One wheel of a balancing scooter runs on this axle, which itself stands still and lets the motor's leads out. z = 0 is the tyre's mid-plane, positive outward; mm.
- Bearings: bore 17, z −34.5 to −22.5; bore 15, z 12 to 23
- Stator carrier: bore 20, z −1 to 11, pressed on; it passes 20 N·m
- Frame: a half-round seat for Ø16, and opposite it a flat plate 44 long, centred at z −69.5. The plate presses with 25 kN, 6.5 from the axis. The outermost support is at z −58.5.
- Cable: a 5.5 sheath enters at the inner end; three leads of 1.8 and one of 2.2 leave sideways between the inner bearing and the carrier, on the side away from the plate, through a rubber bush that takes 1.15 all round
- Body: a rubber seal sits on the full Ø16, z −44.2 to −41.2
- Wheel load 570 N at z 0, jolts three times that
- Outdoor use; 20,000 a year

C45 bar is turned, drilled and milled, toughened, ground on the bearing seats, then blackened and oiled. That keeps rust off in a dry place but not outdoors: rain reaches the axle between the body's seal and the wheel, and washes the oil away. The axle must be zinc-plated instead, 8 µm thick, with the seats of the bearings and the carrier made 0.016 mm smaller beforehand, so that they end at size. The steps fall from a 23 mm collar to both ends, so the bearings and the carrier slide on from their own sides and meet shoulders.

The plate lies in a flat 45 mm long, between two shoulders, so the axle cannot pull out. The flat is 9.3 mm wide. To roll out of it the axle must lift the plate: 25 kN × 4.7 mm = 117 N·m, against 20 from the motor.

The flat is also the weakest section in bending. 570 N × 58.5 mm = 33 N·m over 342 mm³ is 97 MPa, and 290 MPa in a jolt, which toughened C45 stands.

A 7 mm bore runs from the inner end to z −12. There it meets a slot 8 mm wide and 13.5 long, cut in the collar, where the section is thickest. The carrier's seat is 0.03 mm oversize and knurled, since a warm aluminium carrier would loosen on a plain one.

CAD program (build123d, mm):

```python
"""Axle. The clamp plate lies in its flat, between two shoulders."""

import math
from build123d import *

INNER_BEARING = (17, 40, 12, 24.4)
OUTER_BEARING = (15, 35, 11, 21.4)
INNER_SEAT, OUTER_SEAT = -22.5, 12  # the shoulders that the two bearings meet
AXLE_END, AXLE_D, AXLE_FLAT, FLAT_ENDS, AXLE_BORE, CARRIER_BORE, CABLE_SLOT = -95, 16, 6.5, (-92, -47), 7, 20, (-15.5, -10)
AXLE_COLLAR = 11.5
SLOT_W = 8
SLOT_FLOOR = 1
BORE_END = -12
CARRIER_HUB = (-1, 11)
PRESS = 0.03
CUT = Mode.SUBTRACT


def tan(degrees):
    return math.tan(math.radians(degrees))


def outline(points, plane=Plane.XY):
    """A sketch through corners (u, v); (u, v, r) is rounded, and (u, v, "arc") lies on an arc between its neighbours."""
    arcs, ends = [], []
    for before, p, after in zip(points[-1:] + points[:-1], points, points[1:] + points[:1]):
        corner = Vector(p[:2])
        if len(p) == 2 or not p[2]:
            ends.append((corner, corner))
            continue
        if p[2] == "arc":
            ends.append((Vector(before[:2]), Vector(after[:2])))
            arcs.append(Edge.make_three_point_arc(ends[-1][0], corner, ends[-1][1]))
            continue
        u, v = (Vector(before[:2]) - corner).normalized(), (Vector(after[:2]) - corner).normalized()
        half = math.radians(u.get_angle(v)) / 2
        ends.append((corner + u * (p[2] / math.tan(half)), corner + v * (p[2] / math.tan(half))))
        arcs.append(Edge.make_three_point_arc(ends[-1][0], corner + (u + v).normalized() * (p[2] / math.sin(half) - p[2]), ends[-1][1]))
    lines = [Edge.make_line(a[1], b[0]) for a, b in zip(ends, ends[1:] + ends[:1]) if (a[1] - b[0]).length > 1e-6]
    return plane * Face(Wire(arcs + lines))


def level(z):
    return Plane.XY.offset(z)


def oblong(x0, x1, y0, y1, r=0, plane=Plane.XY):
    return outline([(x0, y0, r), (x1, y0, r), (x1, y1, r), (x0, y1, r)], plane)


def spun(points, at=(0, 0, 0)):
    """The solid of an (r, z) profile."""
    return Pos(*at) * Rot(0, 0, 160) * Solid.revolve(outline(points, Plane.XZ), 360, Axis.Z)


def block(x0, x1, y0, y1, root, tip, r=0, draft=0):
    """An upright pad, rib or pocket that has these sizes at its root and narrows toward its tip."""
    face = oblong(min(x0, x1), max(x0, x1), min(y0, y1), max(y0, y1), r, level(root))
    face = face if face.normal_at().Z * (tip - root) > 0 else -face
    return Solid.extrude_taper(face, (0, 0, tip - root), draft) if draft else Solid.extrude(face, (0, 0, tip - root))


def slot_outline(grow, plane=Plane.XY):
    r = SLOT_W / 2 + grow
    return oblong(-r, r, CABLE_SLOT[0] - r, CABLE_SLOT[1] + r, r, plane)


inner, outer, middle, tip = INNER_BEARING[0] / 2, OUTER_BEARING[0] / 2, (CARRIER_BORE + PRESS) / 2, OUTER_SEAT + OUTER_BEARING[2]
with BuildPart() as axle:
    revolve(outline([(0, AXLE_END), (AXLE_D / 2 - 0.5, AXLE_END), (AXLE_D / 2, AXLE_END + 0.5), (AXLE_D / 2, -41), (inner, -40), (inner, INNER_SEAT), (AXLE_COLLAR, INNER_SEAT), (AXLE_COLLAR, CARRIER_HUB[0]), (middle, CARRIER_HUB[0]),
                     (middle, OUTER_SEAT - 0.5), (middle - 0.5, OUTER_SEAT), (outer, OUTER_SEAT), (outer, tip - 0.5), (outer - 0.5, tip), (0, tip)], Plane.XZ), Axis.Z)
    add(block(-10, 10, -AXLE_FLAT, -10, *FLAT_ENDS), mode=CUT)
    add(spun([(0, AXLE_END), (AXLE_BORE / 2, AXLE_END), (AXLE_BORE / 2, BORE_END), (0, BORE_END + AXLE_BORE / 2 * tan(20))]), mode=CUT)
    extrude(slot_outline(0, Plane.XZ.offset(-SLOT_FLOOR)), AXLE_COLLAR, dir=(0, 1, 0), mode=CUT)

result = axle.part
```
